We need the part that holds a front caster of a hospital delivery robot above a hole in its chassis plate. Measure from the caster's swivel axis at the plate's top face, x toward the robot's middle.

- The caster has a 60 x 60 mm plate with four 6.5 mm holes on a 46 mm square. Its top face lies at 54 mm. The wheels' axle is 20 mm off the swivel axis.
- The chassis hole is 130 mm across; the caster swings in it.
- The chassis has M6 clearance holes at x = 90 and 108, y = ±22.
- Two 16 mm pillars with M8 threads stand on your part at x = 127 and 163. They are 16 mm off the axis, to opposite sides on the left and right of the robot.
- The deck above is at 100 mm.

A door sill can send 800 N up through the caster. Floors are washed daily. We build 200 a year.

The caster's seat is 54 mm above the chassis, and the only places to hold it are beyond the hole. A Z section joins the two levels in one piece: laser cut from 6 mm S355, bent twice, drilled and powder coated. No weld sits in the load path.

The upright leg starts 66 mm from the swivel axis, just outside the hole's 65 mm radius. The foot runs on to 175 mm, so that both pillars clamp it and pass the blow to the deck.

The worst section is at the first pair of screws. Taken on the swivel axis, 800 N x 90 mm = 72 N m acts there on 70 mm of width less two 6.6 mm holes. In 5 mm sheet, with 237 mm³ of section modulus, that would be 304 MPa, below the yield of S355. But the wheels' axle is 20 mm off that axis. When it swings away from the robot's middle, as in reverse, the lever is 110 mm: 88 N m and 372 MPa, 17 MPa over yield.

So a bridge of 5 mm sheet could stay bent after a blow from a sill. This one is 6 mm: the section modulus is 341 mm³ and the stress, at the 110 mm lever, 258 MPa. S355 stays below yield; S235 would not. The pillars' designer is asked to make them 94 mm long, 1 mm shorter than on 5 mm sheet, to keep the deck at its height.

Both bends have a 10 mm inside radius. The foot has pillar holes on both sides of the axis, so one part serves left and right. A 40 mm hole lightens the seat between the four stud holes.

CAD program (CadQuery, mm):

```python
"""Caster bridge. A Z section that carries a front caster over its well, on four studs. Two pillars clamp its foot, which has holes for either side"""

import cadquery as cq

CLEAR = {3: 3.4, 4: 4.5, 5: 5.5, 6: 6.6, 8: 9}  # ISO 273 clearance holes
CARRIER_Y = 119
CASTER_H = 100
CASTER_PITCH = 46
CASTER_SEAT = 66
CASTER_XS, CASTER_Y = (-255, 255), 135
BRIDGE_T, BRIDGE_W, BRIDGE_LEG, BRIDGE_FOOT, BRIDGE_SCREW_XS, BRIDGE_SCREW_Y = 6, 70, 66, 175, (90, 108), 22  # from the caster's axis; sheet of 5 would yield under a sill's blow
BRIDGE_BEND_R, SEAT_HOLE = 10, 40  # a hole lightens each caster's seat
CHASSIS_Z = 42
CHASSIS_T = 4
PILLAR_XS = (-128, -92)
FLOOR_Z = CHASSIS_Z + CHASSIS_T


def grid(xs, ys):
    return [(x, y) for x in xs for y in ys]


def both(size):
    return (-size, size)


CASTER_HOLES = grid(both(CASTER_PITCH / 2), both(CASTER_PITCH / 2))
BRIDGE_HOLES = grid(BRIDGE_SCREW_XS, both(BRIDGE_SCREW_Y))
BRIDGE_PILLAR_HOLES = grid([x - CASTER_XS[0] for x in PILLAR_XS], both(CASTER_Y - CARRIER_Y))

near, far = BRIDGE_LEG, BRIDGE_LEG + BRIDGE_T  # the leg's two faces
under, top = CASTER_H - FLOOR_Z, CASTER_H - FLOOR_Z + BRIDGE_T  # the seat's two faces
corner = cq.selectors.NearestToPointSelector

bridge = (
    cq.Workplane("XZ")
    .polyline([
        (-CASTER_SEAT / 2, under), (near, under), (near, 0), (BRIDGE_FOOT, 0),
        (BRIDGE_FOOT, BRIDGE_T), (far, BRIDGE_T), (far, top), (-CASTER_SEAT / 2, top),
    ])
    .close()
    .extrude(BRIDGE_W / 2, both=True)
    # the insides of the bends, then their outsides
    .edges(corner((near, 0, under)) + corner((far, 0, BRIDGE_T)))
    .fillet(BRIDGE_BEND_R)
    .edges(corner((far, 0, top)) + corner((near, 0, 0)))
    .fillet(BRIDGE_BEND_R + BRIDGE_T)
)
holes = (
    cq.Workplane("XY")
    .circle(SEAT_HOLE / 2)
    .pushPoints(BRIDGE_HOLES)
    .circle(CLEAR[6] / 2)
    .pushPoints(BRIDGE_PILLAR_HOLES)
    .circle(CLEAR[8] / 2)
    .pushPoints(CASTER_HOLES)
    .circle(3)
    .extrude(CASTER_H)
)

result = bridge.cut(holes)
```
